This disposable piece holds and cleanly releases 1 to 200 µL below a hand pipettor. We need 50 million a year.

Measure heights from the nozzle's end. The nozzle is a cone, 4.75 mm across there and 0.07 mm wider per mm upward. It must seal and hold by a push of 25 N at most. An ejector sleeve waits 7.5 to 9 mm up, travels 4 mm down and needs a flat landing from 6.5 to 7.2 mm in diameter. Liquid stays at least 5 mm below the nozzle.

The piece stands in a rack with 5.8 mm holes and 37 mm free below the deck, which takes the push: normally 15 N, at worst 50 N.

Limits are 55 mm long, 0.35 g, and 0.2 mm of free play to either side at the point. It must show the liquid's level and survive ethanol, bleach and autoclaving at 121 °C.

Heat, chemicals and a visible level point to natural medical polypropylene, injection moulded.

A narrow ring 1.2 mm below the rim grips the nozzle with 0.04 mm of press, as full-taper contact would exceed 25 N. Below it, a guide clears the seated nozzle by 0.03 mm and limits free play at the point to 0.13 mm. The relief between them also holds the moulding on its core pin.

The rim flares to 7.4 mm to give the sleeve its landing. Three ribs end 17 mm down on a 6.8 mm circle. They overlap the deck even when the 5.3 mm waist lies against its side, though a 50 N push then dents one rib end.

The 50 mm length leaves 200 µL standing 11.3 mm below the nozzle. A 0.3 mm cone wall helps keep the mass to 0.31 g. A bevel leaves a 1.0 mm end round the 0.5 mm orifice, with little face for drops.

The model, in CadQuery:

```python
"""Tip."""

from math import radians, tan
import cadquery as cq

LENGTH = 50
RIM_D, RIM_H, FLARE_H = 7.4, 0.35, 1.1
COLLAR_D, WAIST_D = 7.1, 5.3  # under the rim, and at the ribs' ends
BEVEL_D, BEVEL_H, END_D = 1.5, 1.8, 1.0
DRAFT = 0.5  # on the rim and the ribs
RIBS, RIB_W, RIB_CIRCLE = 3, 1.1, 6.8
RIB_START, RIB_DEPTH = 3, 17
MOUTH_D, BELL_D, BELL_H = 6.3, 6.1, 0.6  # bell mouth above the chamfer that centres the nozzle
SOCKET_D, SOCKET_TAPER, SOCKET_DEPTH = 5.2, 0.07, 10  # the nozzle's cone less the press, its diameter taken at the rim's face
SEAL_DEPTH = 1.2  # the sealing ring's crest lies on the socket's cone, and alone grips the nozzle
SEAL_W, SEAL_H = 0.4, 0.08  # the relief under the ring also keeps the moulding on its core pin
GUIDE_DEPTH, GUIDE_PLAY = 3, 0.03  # from here down the socket just clears the seated nozzle: it steadies it and stops a hard push
CONE_DEPTH, CONE_WALL = 20, 0.3  # the liquid cone has an even wall from here down
ORIFICE_D, LAND = 0.5, 0.25
NOZZLE_PRESS = 0.04
BEVEL_DEPTH = LENGTH - BEVEL_H
RIB_LENGTH = RIB_DEPTH - RIB_START
RUN_OUT_R = RIB_CIRCLE / 2 + RIB_LENGTH * tan(radians(DRAFT))  # where the ribs' backs meet the collar
CONE_R = (WAIST_D - (WAIST_D - BEVEL_D) * (CONE_DEPTH - RIB_DEPTH) / (BEVEL_DEPTH - RIB_DEPTH)) / 2  # outside, at CONE_DEPTH


def socket_r(depth):
    return (SOCKET_D - SOCKET_TAPER * depth) / 2


def make_outside():
    """Rim, cone, bevelled point and ribs; the rim's face lies on z = 0, the seated nozzle's end on z = -7, and the point is down."""
    # Ribs: drafted blades, their backs trimmed round so that they run out in the collar
    envelope = (
        cq.Workplane("XZ")
        .polyline([(0, -RIB_START), (0, -RIB_DEPTH), (RIB_CIRCLE / 2, -RIB_DEPTH), (RUN_OUT_R, -RIB_START)])
        .close()
        .revolve(360, (0, 0), (0, 1))
    )
    ribs = (
        cq.Workplane("XY", origin=(0, 0, -RIB_DEPTH))
        .polarArray(RIB_CIRCLE / 2, 0, 360, RIBS)
        .rect(WAIST_D / 2, RIB_W)
        .extrude(RIB_LENGTH, taper=-DRAFT)
        .intersect(envelope)
    )
    # Body, from the point up to the rim
    body = (
        cq.Workplane("XZ")
        .polyline([(0, 0), (0, -LENGTH), (END_D / 2, -LENGTH), (BEVEL_D / 2, -BEVEL_DEPTH), (WAIST_D / 2, -RIB_DEPTH),
                   (RUN_OUT_R, -RIB_START), (COLLAR_D / 2, -FLARE_H),
                   (RIM_D / 2 - RIM_H * tan(radians(DRAFT)), -RIM_H), (RIM_D / 2, 0)])
        .close()
        .revolve(360, (0, 0), (0, 1))
    )
    return body.union(ribs)


def make_bore():
    """Bell mouth, sealing ring, relief, guide, liquid cone and orifice."""
    seal_top, seal_foot = SEAL_DEPTH - SEAL_W / 2, SEAL_DEPTH + SEAL_W / 2
    ease = (NOZZLE_PRESS + GUIDE_PLAY) / 2
    return (
        cq.Workplane("XZ")
        .moveTo(0, -LENGTH)
        .lineTo(0, 0)
        .lineTo(MOUTH_D / 2, 0)
        .lineTo(BELL_D / 2, -BELL_H)
        .lineTo(socket_r(seal_top) + SEAL_H, -seal_top)
        .threePointArc((socket_r(SEAL_DEPTH), -SEAL_DEPTH), (socket_r(seal_foot) + SEAL_H, -seal_foot))
        .lineTo(socket_r(GUIDE_DEPTH) + ease, -GUIDE_DEPTH)
        .lineTo(socket_r(SOCKET_DEPTH) + ease, -SOCKET_DEPTH)
        .lineTo(CONE_R - CONE_WALL, -CONE_DEPTH)
        .lineTo(BEVEL_D / 2 - CONE_WALL, -BEVEL_DEPTH)
        .lineTo(ORIFICE_D / 2, LAND - LENGTH)
        .lineTo(ORIFICE_D / 2, -LENGTH)
        .close()
        .revolve(360, (0, 0), (0, 1))
    )


result = make_outside().cut(make_bore())
```
